Half the rear wall of a dredger's shore station needs a removable cover, screwed with M5 to a 1,400 mm high frame of 50 mm members; from the frame's lower outer corner the screws stand at 29 and 688 across, each at heights 25, 565, 1,105 and 1,375, and at 358.5 across at the lowest and highest rows, and the next cover begins at 701. Behind it an oil cooler's core spans 95 to 625 across and 1,030 to 1,371 up, with two 206 mm fans on 80 mm hubs, and a hand must get at two lock knobs, 33 mm across, which lie 115 mm inside at height 354, up to 87 either side of 525. It sees rain and rough handling; we need 40 a year.

It is a flat cover with a lot of holes, so at 40 a year it is laser-cut from 1.9 mm DC01 and painted, with no press tool. It measures 691 x 1,384, which leaves 8 mm of frame showing at the outer edges and a 2 mm seam to the next cover. The ten screw holes are 6.6 mm for M5, to absorb the errors of a welded frame. For the cooler, 24 slots of 100 x 40 open 0.088 m2, half as much again as the 0.057 m2 that the two fans sweep, so the sheet doesn't throttle them; bars of 25 and 15 mm remain between slots. The hatch for the knobs is 280 x 160 with 40 mm corners. It is centred 30 below them, so that a hand goes in under the knobs. All edges, drawn sharp, are to be broken on both sides.

CAD program (FreeCAD, mm):

```python
"""Cooler sheet. A hand reaches the crawler's lock pins through its hatch.
The origin is the frame's lower outer corner; distances across run toward -x, and heights toward +y."""

import math

import FreeCAD as App
import Part
from FreeCAD import Vector

SKIN = 1.9
FLOOR_T = 3.42
PLATE = 6.35
CLEAR = {3: 3.4, 4: 4.5, 5: 5.5, 6: 6.6, 8: 9, 10: 11, 12: 13.5, 16: 17.5}
WIDTH = 1400
HEIGHT = 1400
TUBE = 50
HALF = TUBE / 2
UPPER_RAIL_TOP = 1020
FLOOR_Z = TUBE + FLOOR_T
REAR_SHELF_Z = UPPER_RAIL_TOP + PLATE
SHEET_EDGE, SEAM, SEAM_SCREW = 8, 2, 12
VENT = (100, 40)
COOLER_AT = (-360, 1165)
CRAWLER_X = -525
TOW = (1185, 301)


def spread(first, last, count):
    return [first + (last - first) * k / (count - 1) for k in range(count)]


def rim_of(us, vs):
    """The points of a grid that lie on its rim."""
    return [(u, v) for u in us for v in vs if u in (us[0], us[-1]) or v in (vs[0], vs[-1])]


def holes(d, points):
    """Cutters for round holes."""
    return [Part.makeCylinder(d / 2, SKIN, Vector(u, v, 0)) for u, v in points]


def plate(edges, thickness):
    return Part.Face(Part.Wire(edges)).extrude(Vector(0, 0, thickness))


def between(us, vs, r):
    """A plate between two corners, with its corners rounded."""
    (u0, u1), (v0, v1) = us, vs
    k = r * (1 - math.sqrt(0.5))
    p = [
        Vector(u0 + r, v0, 0), Vector(u1 - r, v0, 0),
        Vector(u1, v0 + r, 0), Vector(u1, v1 - r, 0),
        Vector(u1 - r, v1, 0), Vector(u0 + r, v1, 0),
        Vector(u0, v1 - r, 0), Vector(u0, v0 + r, 0),
    ]
    mids = [
        Vector(u1 - k, v0 + k, 0), Vector(u1 - k, v1 - k, 0),
        Vector(u0 + k, v1 - k, 0), Vector(u0 + k, v0 + k, 0),
    ]
    edges = []
    for i, mid in enumerate(mids):
        a, b, c = p[2 * i], p[2 * i + 1], p[(2 * i + 2) % 8]
        edges += [Part.LineSegment(a, b).toShape(), Part.Arc(b, mid, c).toShape()]
    return plate(edges, SKIN)


def slot(u, v, length, width):
    """A cutter for a slot along x, by its overall length."""
    r = width / 2
    s = length / 2 - r
    a, b = Vector(u - s, v - r, 0), Vector(u + s, v - r, 0)
    c, d = Vector(u + s, v + r, 0), Vector(u - s, v + r, 0)
    return plate([
        Part.LineSegment(a, b).toShape(),
        Part.Arc(b, Vector(u + s + r, v, 0), c).toShape(),
        Part.LineSegment(c, d).toShape(),
        Part.Arc(d, Vector(u - s - r, v, 0), a).toShape(),
    ], SKIN)


RIGHT = -HALF
LEFT = HALF - WIDTH
TOP = HEIGHT - HALF
MID_X = -WIDTH / 2
ROWS = spread(HALF, TOP, 6)
REAR_SCREWS = [rim_of(spread(MID_X + SEAM_SCREW, RIGHT - 4, 3), ROWS[::2] + [TOP]), rim_of(spread(LEFT + 4, MID_X - SEAM_SCREW, 3), ROWS[::2] + [TOP])]
xs = (MID_X + SEAM / 2, -SHEET_EDGE)
screws = REAR_SCREWS[0]
vents = (COOLER_AT[0], REAR_SHELF_Z + 165)
hatch = (CRAWLER_X, FLOOR_Z + TOW[1] - 30)
hatch_wide = 280

sheet = between(xs, (SHEET_EDGE, HEIGHT - SHEET_EDGE), 2)
cutters = holes(CLEAR[6], screws)
for i in range(4):
    for j in range(6):
        u = vents[0] + (i - 1.5) * (VENT[0] + 25)
        v = vents[1] + (j - 2.5) * (VENT[1] + 15)
        cutters.append(slot(u, v, *VENT))
cutters.append(between(
    (hatch[0] - hatch_wide / 2, hatch[0] + hatch_wide / 2),
    (hatch[1] - 160 / 2, hatch[1] + 160 / 2),
    40,
))

result = sheet.cut(cutters)
Part.show(result)
```
